Parents and children switch a toy dog on and off with this part, which moves a slide switch inside the rump by 2 mm. Measured outward from the switch's face, the lever is 2 mm along the travel, 1.5 mm across and 3 mm high; a chamber 13.8 by 6.0 mm reaches to 1.4 mm, and from there a slot 6.7 mm long and 4.0 mm wide, opening to about 4.4 mm at its middle, leads to the surface at about 4.5 mm. A fingertip must find it, a child must not be able to pull it out, and the slot should stay covered at both ends of the travel; 200,000 a year.

A plate behind the slot does two of the jobs. At 11 by 5.6 mm it is too large to pull through, and with the knob at either end of its travel it still covers the slot, with over 1 mm to spare lengthwise and about 0.6 mm across. It is 1.1 mm thick, so it slides freely in the chamber.

From the plate rises a block 4 by 3.6 mm and 4.6 mm high. It stands a little over 1 mm proud of the rump: enough for a fingertip, but hard to knock by accident. It has 0.2 mm a side in the slot's narrow ends, and its top edges are chamfered by 0.3 mm.

The socket underneath is 0.03 mm smaller than the lever, a light press that stops rattle; the plate, not this fit, keeps the knob in. It is 3.6 mm deep, so the lever never bottoms. ABS, injection moulded and parted at the back of the plate, needs no slides.

The part in build123d (millimetres):

```python
"""Switch knob. With x along its travel and z out of the rump."""

import math
from build123d import *

DRAFT = 1
SWITCH_LEVER = (2, 1.5, 3)
KNOB, KNOB_PLATE = (4, 3.6, 4.6), (11, 5.6, 1.1)  # along its travel, across, deep
UP = (Align.CENTER, Align.CENTER, Align.MIN)


def slope(degrees):
    return math.tan(math.radians(degrees))


def oblong(u0, u1, v0, v1):
    return [(u0, v0), (u1, v0), (u1, v1), (u0, v1)]


def prism(points, plane, start, end, draft=0):
    """A polygon on a plane, extruded from start to end; it widens by the draft."""
    foot = Wire.make_polygon([plane.from_local_coords((*p, start)) for p in points])
    top = foot.offset_2d(abs(end - start) * slope(draft), Kind.INTERSECTION) if draft else foot
    return Solid.make_loft([foot, top.translate(plane.z_dir * (end - start))], ruled=True)


(long, wide, deep), (plate_l, plate_w, plate_t) = KNOB, KNOB_PLATE
with BuildPart() as knob:
    Box(plate_l, plate_w, plate_t, align=UP)
    add(prism(oblong(-long / 2, long / 2, -wide / 2, wide / 2), Plane.XY, plate_t, plate_t + deep, -DRAFT))
    chamfer(knob.edges().group_by(Axis.Z)[-1], 0.3)
    Box(SWITCH_LEVER[0] - 0.03, SWITCH_LEVER[1] - 0.03, SWITCH_LEVER[2] + 0.6, align=UP, mode=Mode.SUBTRACT)

result = knob.part
```
